Five flexible leads run side by side from a robot's base to its moving lift deck, and roll as a loop in between, of 34 mm radius with the deck down and wider above. We need a clip that holds the flat band at each end of the loop: one under the deck, one on the base plate. The same part should serve both.

Take the mounting face as z = 0, with the leads along x.

- Four leads of 3.2 mm lie at y = -8, -4, 0 and 4 mm; one of 3.6 mm lies at y = 8 mm.
- M3 screws at y = ±14 mm. Under the deck they go through the clip into the deck's threads. On the plate they come from the plate's far side and must find their thread in the clip.
- Up to 10 mm of height is free.

The leads must not slip or chafe where they leave. 600 a year.

The clip is a small bridge that presses the leads on the face under it. At 600 a year a mould isn't worth making, so it is printed in PA12, which is also kind to the leads' jackets.

It is 36 mm long, 8 mm wide and 7 mm high. Each lead has its own lane, 0.4 mm lower than the lead is thick, to grip all five although one is larger: the lanes are 2.8 and 3.2 mm high. Printed PA12 holds about ±0.3 mm, so the squeeze stays between 0.1 and 0.7 mm. With lanes only 0.2 mm lower, one could come out 0.1 mm higher than its lead, which would then slip. The lanes' edges are rounded to 2 mm where the leads leave, so the moving loop doesn't bend over a corner.

Both screw holes are 4 mm. Under the deck an M3 screw passes through with clearance. On the plate the same hole takes a pressed-in M3 insert, about 4.5 mm over its knurl, which bites into the plastic and gives the screw from below its thread.

CAD program (CadQuery, mm):

```python
"""Lead clip. A bridge that presses the five leads on the face under it; they run along x, and leave over its rounded lips."""

import math

import cadquery as cq

CORE_D = 3.2
ENCODER_LEAD_D = 3.6
LEAD_PITCH = 4
CLIP_W = 8
CLIP_H = 7
CLIP_SPAN = 28
CLIP_GRIP = 0.4  # more than the 0.3 by which a printed lane may come out too high
CLIP_LIP_R = 2
INSERT_D = 4
LANES = [((k - 2) * LEAD_PITCH, d) for k, d in enumerate([CORE_D] * 4 + [ENCODER_LEAD_D])]  # across the clip

clip = (
    cq.Workplane("XY")
    .slot2D(CLIP_SPAN + CLIP_W, CLIP_W, 90)
    .pushPoints([(0, -CLIP_SPAN / 2), (0, CLIP_SPAN / 2)])
    .circle(INSERT_D / 2)
    .extrude(CLIP_H)
)

x = CLIP_W / 2
lip_mid = CLIP_LIP_R * (1 - math.sqrt(0.5))  # from the lip's corner to the middle of its arc, along x and z
for y, d in LANES:
    h = d - CLIP_GRIP
    lane = (
        cq.Workplane("XZ", origin=(0, y, 0))
        .moveTo(-x, 0)
        .lineTo(x, 0)
        .lineTo(x, h + CLIP_LIP_R)
        .threePointArc((x - lip_mid, h + lip_mid), (x - CLIP_LIP_R, h))
        .lineTo(-x + CLIP_LIP_R, h)
        .threePointArc((-x + lip_mid, h + lip_mid), (-x, h + CLIP_LIP_R))
        .close()
        .extrude(LEAD_PITCH / 2, both=True)
    )
    clip = clip.cut(lane)

result = clip
```
